A pawl keeps a robot's climbing winch from running back. It needs a pin that turns with it and lets a servo lift it.

Distances in mm along the pin, from the inner face of the rear plate toward the front:

- Rear plate, aluminium: -6.35 to 0, bore 10.2.
- Pawl: 42.75 to 48.75, with a reamed eye of 9.97 for a press fit.
- Torsion spring in front of the pawl, 11.5 inside.
- Front plate, polycarbonate: 63.5 to 69.85, bore 10.2.
- Servo face: 75.85. Its blade, 9 wide and 3.6 thick, reaches back to 70.85.

The pawl pushes on the pin with 940 N, square to it, while the robot hangs. The servo mustn't feel that push. It turns the pin by 15°. Build quantity is one a year.

The pin is a beam between two plates with the load nearer the front. The front plate takes 70% of 940 N, about 660 N. At the pawl, 21 mm from that plate's middle, the moment is 13.8 N m. On a 10 mm section that gives 13,800 / 98 = 140 MPa, an easy load for 42CrMo4. The polycarbonate bore sees 660 / 63.5 = 10 MPa.

I turn it from both ends, 81.55 mm long. Behind the pawl the body is 13 mm thick. Its front shoulder is the stop the pawl is pressed against, and its rear end runs 0.15 mm from the rear plate, which stops the pin from sliding rearward. In front it stays at 10 mm, so the spring fits over it.

A slot in the front end, 4 mm wide and 5 mm deep, takes the servo's blade with 0.4 mm of play. It runs along the pawl's push, so the pin can settle in its bores without loading the servo. Blackening alone hardly keeps rust off, so I wax the pin as well; oil could crack the polycarbonate.

The model, in CadQuery:

```python
"""Pawl pin. z = 0 is the shoulder that the pawl is pressed against; the servo drives the slotted end above it."""

import cadquery as cq

PITCH = 12.7
PLATE = 6.35
LEAD_IN = 0.5
POST_Y = 50.8
TOWER_Y = POST_Y - PITCH - PLATE
RATCHET_T = 6
RATCHET_Y = -17
PAWL_PIN_D = 10
PAWL_BODY_D = 13
PAWL_PLAY = 0.15
SERVO_GAP = 6
SERVO_SLOT = (4, 5)

ahead, behind = TOWER_Y + PLATE + SERVO_GAP - 0.5 + RATCHET_Y + RATCHET_T, TOWER_Y - RATCHET_Y - RATCHET_T - PAWL_PLAY

pin = (
    cq.Workplane("XY", origin=(0, 0, -behind - PLATE))
    .circle(PAWL_PIN_D / 2)
    .extrude(ahead + behind + PLATE)
    .edges("%CIRCLE")
    .chamfer(LEAD_IN)
)
body = cq.Workplane("XY").circle(PAWL_BODY_D / 2).extrude(-behind)
slot = cq.Workplane("XY", origin=(0, 0, ahead - SERVO_SLOT[1])).box(
    PAWL_BODY_D, *SERVO_SLOT, centered=(True, True, False)
)

result = pin.union(body).cut(slot)
```
